Please design the upper half of a small universal joint, at the lower end of a robot's wrist shaft.

Origin at the joint's centre, z up along the shaft. The cross is 14 mm over its arms. On each arm that you hold sits a 0.5 mm shim, then a flanged bearing 4 x 9 x 4, whose flange is 10.3 x 1 and lies outside. The other fork's ears measure 21 over the outside and 12 across, and it tilts up to 35°.

The shaft's end is ground to 5.015 and reaches from z = 13 to 24, where the full 6 mm begins. It has a 2 mm cross hole at z = 19.5, square to the arms that you hold, for a pin 10 long.

Torque reaches 2.7 N m and reverses thousands of times an hour, without play. It rides on the moving platform, so keep it small. 400 a year.

Torque of 2.7 N m across bearings 19 mm apart is 142 N on each. That calls for steel in so small a piece: C45, milled and blackened.

The bearings set the ears. Shim and bearing put the flange's seat 3.5 outside the cross, so the fork is 21 over the ears with a gap of 15, and each ear is 3 thick. The ears are 12 wide and rounded about the 9 mm seats. Both seats are one bore, so the bearings line up.

At 35° the corner of the other fork's ear rises to 10.5 sin 35° + 6 cos 35° = 10.9 mm. The slot is 12 deep and clears it. A 3 mm bridge closes the slot.

Above that a round neck of 10 mm takes the shaft. Its 5 mm bore grips the ground end by 0.015, which removes play, and the pin of 10 just fills the neck's width.

The model, in build123d:

```python
"""Shaft fork."""

from build123d import *

TRUNNION_BEARING = (4, 9, 4, 5.2, 10.3, 1)
SEAT_GRIP = 0.01
SHAFT_END_D = 5
SHIM = (4.05, 6, 0.5)
TRUNNION_SINK_D = 11
TRUNNION_SEAT = SHIM[2] + TRUNNION_BEARING[2] - TRUNNION_BEARING[5]  # from the end of the cross's arm to the face under the bearing's flange
CROSS_ARM = 14
FORK_W, FORK_GAP, FORK_SLOT, FORK_BRIDGE, FORK_L, FORK_NECK_D, FORK_PIN_Z, FORK_BLEND = 12, CROSS_ARM + 2 * SHIM[2], 12, 3, 24, 10, 19.5, 2.1
FORK_PIN = dict(d=2, length=10, wall=0.4, chamfer=0.45, slot=0.24)  # ISO 8752. Each fork is pressed on and pinned: the fit alone carries 9 N m without play, the pin 7, for 2.7 at most
FORK_EARS = CROSS_ARM + 2 * TRUNNION_SEAT
LEAD_IN = 0.3


def box(a, b):
    return [(a[0], a[1]), (b[0], a[1]), (b[0], b[1]), (a[0], b[1])]


def outline(points, radius=0):
    """A polygon, drawn anticlockwise, with rounded corners."""
    area = sum(a[0] * b[1] - a[1] * b[0] for a, b in zip(points, [*points[1:], points[0]]))
    with BuildSketch(mode=Mode.PRIVATE) as shape:
        Polygon(*(points if area > 0 else points[::-1]), align=None)
        if radius:
            fillet(shape.vertices(), radius)
    return shape.sketch


def half_section(*corners):
    """What is revolved about z: corners (diameter, z), or (diameter, z, chamfer)."""
    points = []
    for k, (d, z, *edge) in enumerate(corners):
        here = Vector(d / 2, z)
        neighbours = [Vector(other[0] / 2, other[1]) for other in (corners[k - 1], corners[(k + 1) % len(corners)])]
        points += [here + (other - here).normalized() * edge[0] for other in neighbours] if edge else [here]
    return Plane.XZ * outline([(p.X, p.Y) for p in points])


def tube(bore_d, d, z0, z1, edge=LEAD_IN):
    return half_section((bore_d, z0), (d, z0, edge), (d, z1, edge), (bore_d, z1))


def bore(d, places, depth, z=0, way=-1):
    """Upright holes from height z, to be subtracted."""
    return [Solid.make_cylinder(d / 2, depth, Plane((x, y, z), z_dir=(0, 0, way))) for x, y in places]


def cross_bore(d, start, way, depth):
    return Solid.make_cylinder(d / 2, depth, Plane(start, z_dir=way))


def mouth(d, start, way, size=LEAD_IN):
    """The lead-in of a bore, to be subtracted."""
    return Solid.make_cone(d / 2 + size, d / 2, size, Plane(start, z_dir=way))


def fit_bore(d, places, depth, z=0, way=-1):
    """Upright reamed holes from height z, each with its lead-in."""
    return bore(d, places, depth, z, way) + [mouth(d, (x, y, z), (0, 0, way)) for x, y in places]


def disc(at, d):
    return Pos(*at) * Sketch([Face(Wire.make_circle(d / 2))])


def pin_hole(z):
    """For a fork's pin, along y."""
    return cross_bore(FORK_PIN["d"], (0, -FORK_W / 2, z), (0, 1, 0), FORK_W)


def trunnion_seats(axis, reach):
    """For the bearings on the cross's arms: one N7 bore through both ears, and a face for each flange."""
    d, ends = TRUNNION_BEARING[1] - SEAT_GRIP, [(Vector(axis) * side * (reach + TRUNNION_SEAT), Vector(axis) * side) for side in (1, -1)]
    return [cut for start, out in ends for cut in (mouth(d, start, -out), cross_bore(d, start, -out, reach + TRUNNION_SEAT), cross_bore(TRUNNION_SINK_D, start, out, TRUNNION_SEAT))]


def fork_outline(hub_w):
    """A fork from the side, as (x, z); the joint's centre is the origin."""
    ear, gap, bridge = FORK_EARS / 2, FORK_GAP / 2, FORK_SLOT + FORK_BRIDGE
    half = [(gap, FORK_SLOT), (gap, -FORK_W / 2), (ear, -FORK_W / 2), (ear, bridge), (hub_w / 2, bridge), (hub_w / 2, FORK_L)]
    with BuildSketch(mode=Mode.PRIVATE) as side:
        add(outline(half + [(-x, z) for x, z in half[::-1]]))
        fillet(side.vertices().filter_by(lambda corner: 0 < corner.Y < FORK_L - 1 and (abs(corner.X) > gap - 1 or hub_w == FORK_W)), FORK_BLEND)
    return side.sketch


def ear_outline():
    """A fork's ear from outside, as (y, z)."""
    return disc((0, 0), FORK_W) + outline(box((-FORK_W / 2, 0), (FORK_W / 2, FORK_L)))


shaft_d = SHAFT_END_D
neck_d = FORK_NECK_D

with BuildPart() as fork:
    extrude(Plane.XZ * fork_outline(neck_d or FORK_W), FORK_W / 2, both=True)
    extrude(Plane.YZ * ear_outline(), FORK_EARS, both=True, mode=Mode.INTERSECT)
    if neck_d:
        revolve(tube(neck_d, 2 * FORK_EARS, FORK_SLOT + FORK_BRIDGE, FORK_L + 1), Axis.Z, mode=Mode.SUBTRACT)
    add(fit_bore(shaft_d, [(0, 0)], FORK_L - FORK_SLOT, FORK_L), mode=Mode.SUBTRACT)
    add(trunnion_seats((1, 0, 0), CROSS_ARM / 2), mode=Mode.SUBTRACT)
    add(pin_hole(FORK_PIN_Z), mode=Mode.SUBTRACT)

result = fork.part
```
